Inside the wafer robot, two hollow actuators stand one above the other. The lower one turns the whole arm, the upper one extends it. Design the disc between them, with the common axis as datum.

Below: an output face 104 mm across, with three M4 threads 10 mm deep on a 46 mm radius at 60°, 180° and 300°, and a 22 mm bore.
Above: a flat flange 140 mm across and 8 mm thick, with three 4.5 mm holes on a 63 mm radius at 0°, 120° and 240°. All these screws are M4 x 16 with heads 7 mm wide and 4 mm high.

A 16 mm spindle also stands on the disc and must not turn against it. Its foot has M3 threads at y = ±5.5 mm, a 3 mm dowel at x = -5.5 and a 5.2 mm bore for a vacuum tube and a wire.

Each actuator gives up to 17 N·m. The lift screw's stop collar, which the disc passes, comes within 82 mm of the axis. 40 a year.

Three things meet here on one axis: an output below, an actuator above and a spindle that must stand true. A disc turned from 6061-T6 and drilled in a jig joins them at little weight, which matters because the lift carries it. Inside the robot's body it can stay bare.

The disc itself centres only the spindle. M4 screws in 4.5 mm holes let the disc shift 0.25 mm on the output below, and the upper actuator as much on the disc. So both are trued with a dial gauge before their screws are tightened: first the disc, by its rim, which is turned in one clamping with the spindle's recess, while the lower output turns; then the upper actuator, with the gauge on its output and the tip on the spindle. Each may run out by 0.04 mm at most.

The diameter is 140 mm, the upper flange's own size, and leaves 12 mm to the lift screw's collar.

The disc is 12 mm thick. Screws into the lower output sit in counterbores 4.5 mm deep, so their 4 mm heads stay below the face on which the upper actuator lies. The 7.5 mm left under the heads lets an M4 x 16 reach 8.5 mm into the 10 mm threads. At 17 N·m each of these screws sees 17 / (3 x 0.046) = 123 N sideways.

The upper actuator's screws go 8 mm into M4 threads in the disc. A recess 16 mm wide and 2 mm deep centres the spindle, the dowel hole takes its torque, and a 5.2 mm hole passes tube and wire.

The model, in build123d:

```python
"""Turntable."""

from build123d import *

CLEAR = {2: 2.4, 2.5: 2.9, 3: 3.4, 4: 4.5, 5: 5.5, 6: 7, 8: 9, 10: 11, 12: 14, 16: 18}  # clearance holes by thread
SEAM = 0.5
ACTUATOR_FLANGE = (140, 8)
ACTUATOR_R = 63
OUTPUT_R = 46
OUTPUT_HEAD = 8
OUTPUT_SINK = 4.5
TURNTABLE_T = 12
SPINDLE_D = 16
REGISTER = 2
AXLE_SCREWS = [(0, -5.5), (0, 5.5)]
AXLE_BORE = 5.2
DOWEL_AT = (-5.5, 0)
DOWEL_D = 3
LOW = (Align.CENTER, Align.CENTER, Align.MIN)
CUT = Mode.SUBTRACT
Z = Vector(0, 0, 1)


def aim(point, way):
    """The place at a point whose z axis runs along a way."""
    return Plane(origin=point, z_dir=way).location


def polar(r, degrees, z=0):
    return Vector(r, 0, z).rotate(Axis.Z, degrees)


def around(r, count, z, first=0):
    return [polar(r, first + 360 * k / count, z) for k in range(count)]


def level(points, z=0):
    return [(x, y, z) for x, y, *_ in points]


def boss(d, length, points, way=Z, mode=Mode.ADD):
    with Locations(*[aim(point, way) for point in points]):
        Cylinder(d / 2, length, align=LOW, mode=mode)


def drill(d, depth, points, way):
    boss(d, depth, points, way, CUT)


def actuator_screws(z):
    return around(ACTUATOR_R, 3, z)


def output_screws(z):
    return around(OUTPUT_R, 3, z, 60)


def turntable_blank():
    with BuildPart() as blank:
        Cylinder(ACTUATOR_FLANGE[0] / 2, TURNTABLE_T, align=LOW)
        chamfer(blank.edges().filter_by(GeomType.CIRCLE), SEAM)
        with Locations((0, 0, TURNTABLE_T)):
            CounterBoreHole(AXLE_BORE / 2, SPINDLE_D / 2, REGISTER)
    return blank.part


with BuildPart() as table:
    add(turntable_blank())
    drill(4, TURNTABLE_T, actuator_screws(0), Z)
    drill(CLEAR[3], TURNTABLE_T, level(AXLE_SCREWS), Z)
    drill(DOWEL_D, TURNTABLE_T, level([DOWEL_AT]), Z)
    with Locations(*output_screws(TURNTABLE_T)):
        CounterBoreHole(CLEAR[4] / 2, OUTPUT_HEAD / 2, OUTPUT_SINK)

result = table.part
```
